Two upright plates hang the frame of a robot's gripping head from its top plate. Heights are below the robot's flange, widths from the middle. The top plate is 240 mm wide and lies from 140 to 155 mm down, with M8 threads in its edge at ±80, 147.5 down. The frame's face is at 370 mm, with 9 mm holes at ±140. Two cross plates meet the upright with M8 threads at ±112.5, 175 and 350 down. A servo drive 66 mm wide passes through, centred 62 mm off the middle and 248 down; it reaches 48 mm above that centre and 31 below. A regulator unit hangs outside on M6 screws at ±62, 172 down. Up to 100 kg swing below. Build 80 a year.

Every kilogram here comes off the robot's payload, so the plate is 6061-T6 aluminium. It is milled from 15 mm sheet, because threads enter its lower edge and the faces must stand square.

The outline follows its neighbours: 240 mm wide at the top plate, 320 at the frame, so that the foot screws at ±140 have metal round them. The lower edge is tapped M8, 20 mm deep, in the middle of the 15 mm.

A window of 196 × 145 mm lets the drive through with 3 mm to spare at its side. It is symmetrical, so the plate fits either way round. It also saves weight where the stress is lowest.

Alone, the windowed plate would lean sideways when the head swings. The four screws at its sides tie it to the cross plates and close the structure to a box.

The model, in CadQuery:

```python
"""Web plate. X is the width from the middle; Y is the height, 0 at the robot's flange and negative below it."""

import cadquery as cq

PITCH = {3: 0.5, 4: 0.7, 5: 0.8, 6: 1, 8: 1.25, 10: 1.5, 12: 1.75, 16: 2, 20: 2.5, 24: 3}  # ISO 261 coarse
TAP_DRILL = {3: 2.5, 4: 3.3, 5: 4.2, 6: 5, 8: 6.8, 10: 8.5, 12: 10.2, 16: 14, 20: 17.5, 24: 21}
CLEAR = {3: 3.4, 4: 4.5, 5: 5.5, 6: 6.6, 8: 9, 10: 11, 12: 13.5, 16: 17.5, 20: 22, 24: 26}  # ISO 273 medium
NECK_Z = -140
TOP_SIZE, TOP_T, WEB_T, WEB_TOP, WEB_FOOT = (300, 240), 15, 15, (-80, 80), (-140, 140)
HEAD_Z = -385
HEAD_T = 15
CROSS_SCREWS = (-350, -175)
BANK_Z = -172
BANK_SCREWS = [(-62, 0), (62, 0)]


def tapped(m, y, depth, at):
    """Blind tapped holes up from the face at y, at (z, x). The drill goes three pitches further."""
    face = cq.Workplane("ZX", origin=(0, y, 0)).pushPoints(at)
    thread = face.circle(m / 2).extrude(depth)
    pilot = face.circle(TAP_DRILL[m] / 2).extrude(depth + 3 * PITCH[m])
    return thread.union(pilot)


def cross_screws():
    return [(s * (TOP_SIZE[1] - WEB_T) / 2, z) for s in (-1, 1) for z in CROSS_SCREWS]


foot, half = HEAD_Z + HEAD_T, TOP_SIZE[1] / 2

window = (
    cq.Workplane("XY")
    .center(0, (-335 - 190) / 2)
    .rect(2 * 98, 335 - 190)
    .extrude(WEB_T)
    .edges("|Z")
    .fillet(16)
)

result = (
    cq.Workplane("XY")
    .polyline([(-160, foot), (160, foot), (160, -300), (half, NECK_Z), (-half, NECK_Z), (-160, -300)])
    .close()
    .extrude(WEB_T)
    .edges("|Z").edges(">>Y[1]").fillet(20)
    .edges("|Z").edges(">Y").fillet(4)
    .faces(">Z").workplane(origin=(0, 0, 0))
    .pushPoints([(x, NECK_Z - TOP_T / 2) for x in WEB_TOP] + cross_screws())
    .hole(CLEAR[8])
    .faces(">Z").workplane(origin=(0, 0, 0))
    .pushPoints([(x, y + BANK_Z) for x, y in BANK_SCREWS])
    .hole(6)
    .cut(window)
    .cut(tapped(8, foot, 20, [(WEB_T / 2, x) for x in WEB_FOOT]))
)
```
